The starboard propeller of a small lake boat has to give 25 N at 3000 rpm, ahead when turning clockwise seen from astern, and must also work in reverse. Three are needed a year. It fits around a motor rotor 33 mm in diameter and 21.4 mm long. From the rotor's flat aft face, a fixed 40 mm motor base begins 22.9 mm forward and a 40 mm tail fairing 4.1 mm aft, hollow to 34 mm across for its first 10 mm. The face has two M3 threads 18 mm apart, two 5 mm water outlets 18 mm apart at right angles to them, and a central shaft head 6 mm across and 2 mm high. The surrounding nozzle has a 79 mm bore. Torque peaks at 0.4 N m. Weed and grit are to be expected.

With three a year, a mould can't pay, so hub and three twisted blades are printed together in PA12. The hub is 40 mm across to continue the fairings. Its 33.4 mm bore slides over the rotor, and its 3 mm end wall takes two M3 screws, whose 3 mm cap heads reach 1.9 mm into the tail fairing's hollow. At 9 mm radius each screw carries 0.4 / (2 × 0.009) = 22 N.

The blades reach 76 mm diameter, leaving 1.5 mm to the nozzle. Their 66 mm pitch gives 3.3 m/s at 3000 rpm before slip. Sections are elliptical, so they work both ways.

Near the hub a blade is about 24 x 3.2 mm. A third of the thrust, 8.3 N at 10 mm from the hub, bends it to 83 / 24 = 3.5 MPa, low for PA12. Two 5 mm holes continue the motor's water outlets, and an 8 mm hole clears the shaft's head.

CAD program (build123d, mm):

```python
"""Right propeller. z points aft along the shaft, and the rotor's flat aft face lies at z = 28.85. The rotor is a magnet ring closed by an end bell."""

import math
from build123d import *

HUB_R = 20
BASE_BACK = 6
TUBE_END = 22
BUSH_FLANGE_T = 0.75
END_FLOAT = 0.1
RING_OD = 33
BELL_Z = TUBE_END + BUSH_FLANGE_T + END_FLOAT
BELL_T = 6
BELL_SCREW_X = 9
COOLING_Y, COOLING_D = 9, 5  # the water leaves the motor through bell and hub
PROPELLER_R, PROPELLER_PITCH, BLADE_Z = 38, 66, 21
BLADE_ROWS = [(15, 19, 3.6, 0), (23, 27, 3, 0.5), (31, 33, 2.4, 2), (39, 30, 1.8, 5)]  # radius, chord, thickness, skew
HUB_END_T = 3
UP = (Align.CENTER, Align.CENTER, Align.MIN)


def sin(angle):
    return math.sin(math.radians(angle))


def cos(angle):
    return math.cos(math.radians(angle))


def rounded_outline(corners, plane=Plane.XY):
    """A polygon through (x, y) or (x, y, radius)."""
    with BuildSketch(plane) as outline:
        Polygon(*[c[:2] for c in corners], align=None)
        for x, y, radius in (c for c in corners if len(c) == 3):
            fillet(outline.vertices().sort_by_distance((x, y, 0))[0], radius)
    return outline.sketch


def half_section(*corners):
    """(radius, z) corners of a piece that is round about z."""
    return rounded_outline(corners, Plane.XZ)


seat = BELL_Z + BELL_T
with BuildPart() as blade:
    for radius, chord, thickness, skew in BLADE_ROWS:
        rise = math.degrees(math.atan(PROPELLER_PITCH / (2 * math.pi * max(radius, HUB_R))))
        with BuildSketch(Plane((radius, skew * cos(rise), BLADE_Z + skew * sin(rise)), x_dir=(0, cos(rise), sin(rise)), z_dir=(1, 0, 0))):
            Ellipse(chord / 2, thickness / 2)
    loft()
    Cylinder(PROPELLER_R, 4 * BLADE_Z, rotation=(0, 0, 180), mode=Mode.INTERSECT)
with BuildPart() as propeller:
    revolve(half_section((0, BASE_BACK + 1), (HUB_R, BASE_BACK + 1), (HUB_R, seat + HUB_END_T, 1), (0, seat + HUB_END_T)), Axis.Z)
    with PolarLocations(0, 3, 60):
        add(blade.part)
    Cylinder(RING_OD / 2 + 0.2, seat, align=UP, mode=Mode.SUBTRACT)  # slides over the magnet ring
    chamfer(propeller.edges().filter_by(GeomType.CIRCLE).group_by(Axis.Z)[0].sort_by(SortBy.RADIUS)[0], 0.6)
    with Locations((-BELL_SCREW_X, 0), (BELL_SCREW_X, 0)):
        Hole(3.4 / 2)
    with Locations((0, -COOLING_Y), (0, COOLING_Y)):
        Hole(COOLING_D / 2)
    Hole(8 / 2)  # room for the shaft's head

result = propeller.part
```
